This part ties together the top of a burette's piston drive. Millimetres from the push rod's axis, y back, heights from the part's underside.

- Pillars below: M4, x ±46, y −43 and 85.
- Guide rods below: 8 mm, M4, (±36, −10). Sliding bushes, 15 across, stop against the underside with 180 N together.
- Passing through: push rod, 12 mm. Lead screw at (0, −19), 8 mm, tip 1 high. Drain spigot at (−8, 13.5), 4.5 mm.
- Burette socket on top: three M4 on radius 24.5 at 90°, 210° and 330°, pulling up with 100 N.
- Valve motor below: 12 mm boss at (0, 58), M3 at (±13.42, 58.75) and (0, 35.5), 0.9 N m.
- The motor turns a 4 mm radial arm, 13.3 high, from 45° to 135°. Stop it 6° beyond either end, at radius 16.
- Sensors: M3 at (±29.9, 81.4) on top and (24, 17) below.
- 1,500 yearly.

Everything here meets the part on one of two parallel faces, so a flat plate is enough. I cut it by laser from 4 mm aluminium 6061-T6, which needs no tooling. Pin holes are then reamed and threads tapped in a jig.

At 106 x 143 mm it reaches 7 to 8 mm past the pillars' axes. M4 screws get 4.5 mm holes, so pillars, rods and socket can be lined up before tightening. The motor's 12 mm boss sits in a 12.3 mm hole, which centres it. The push rod has 0.5 mm of air all round and the lead screw 1 mm, so neither rubs.

Two 3.97 mm holes hold pressed 4 mm pins as the valve's stops. At full torque the arm, which touches 15.5 mm out, pushes a pin with 0.9 N m / 15.5 mm = 58 N, 9.3 mm above the plate. In a hole 4 mm deep that gives about 65 MPa at the edge, well within this alloy. The sensor screws go into M3 threads in the plate, so they need no nuts.

CAD program (CadQuery, mm):

```python
"""Top plate."""

from math import asin, cos, degrees, radians, sin
import cadquery as cq

SPAN = 58
SWITCH = 90
SOCKET_PCR = 24.5
FLAG_AT = 45
STOP_R = 16
TRIP, OVERRUN = 7, 6  # degrees: a sensor sees the flag so far before its centre and stops the valve; the stop pins stand so far beyond
PLATE = 4
SCREW_Y = -19
RODS, PILLARS = [(-36, -10), (36, -10)], [(x, y) for x in (-46, 46) for y in (-43, 85)]
DRAIN, END_SENSOR, SENSOR_R, SENSOR_HOLE = (-8, 13.5), (24, 4), 25, 13
GEAR_SCREWS = [(-13.42, 0.75), (13.42, 0.75), (0, -22.5)]


def polar(r, angle, x=0, y=0):
    return x + r * cos(radians(angle)), y + r * sin(radians(angle))


SOCKET_SCREWS = [polar(SOCKET_PCR, a) for a in (90, 210, 330)]
STOP_AT, VALVE_SENSORS = OVERRUN + degrees(asin(4 / STOP_R)), (FLAG_AT - TRIP, FLAG_AT + SWITCH + TRIP)
STOPS = [polar(STOP_R, a, 0, SPAN) for a in (FLAG_AT - STOP_AT, FLAG_AT + SWITCH + STOP_AT)]
SENSOR_SCREWS = [(END_SENSOR[0], END_SENSOR[1] + SENSOR_HOLE)] + [polar(SENSOR_R + SENSOR_HOLE, a, 0, SPAN) for a in VALVE_SENSORS]


def moved(places, at):
    return [(at[0] + x, at[1] + y) for x, y in places]


STOP_HOLE = 3.97  # reamed for a press fit
TOP_HOLES = [(4.5, RODS + PILLARS + SOCKET_SCREWS), (13, [(0, 0)]), (10, [(0, SCREW_Y)]), (5, [DRAIN]), (12.3, [(0, SPAN)]), (3.4, moved(GEAR_SCREWS, (0, SPAN)))]
thickness = PLATE
holes = TOP_HOLES + [(STOP_HOLE, STOPS), (3, SENSOR_SCREWS)]

piece = (
    cq.Workplane("XY", origin=(0, 21.5, 0))
    .box(106, 143, thickness, centered=(True, True, False))
    .edges("|Z")
    .fillet(5)
)
for d, places in holes:
    piece = piece.cut(cq.Workplane("XY").pushPoints(places).circle(d / 2).extrude(thickness))

result = piece
```
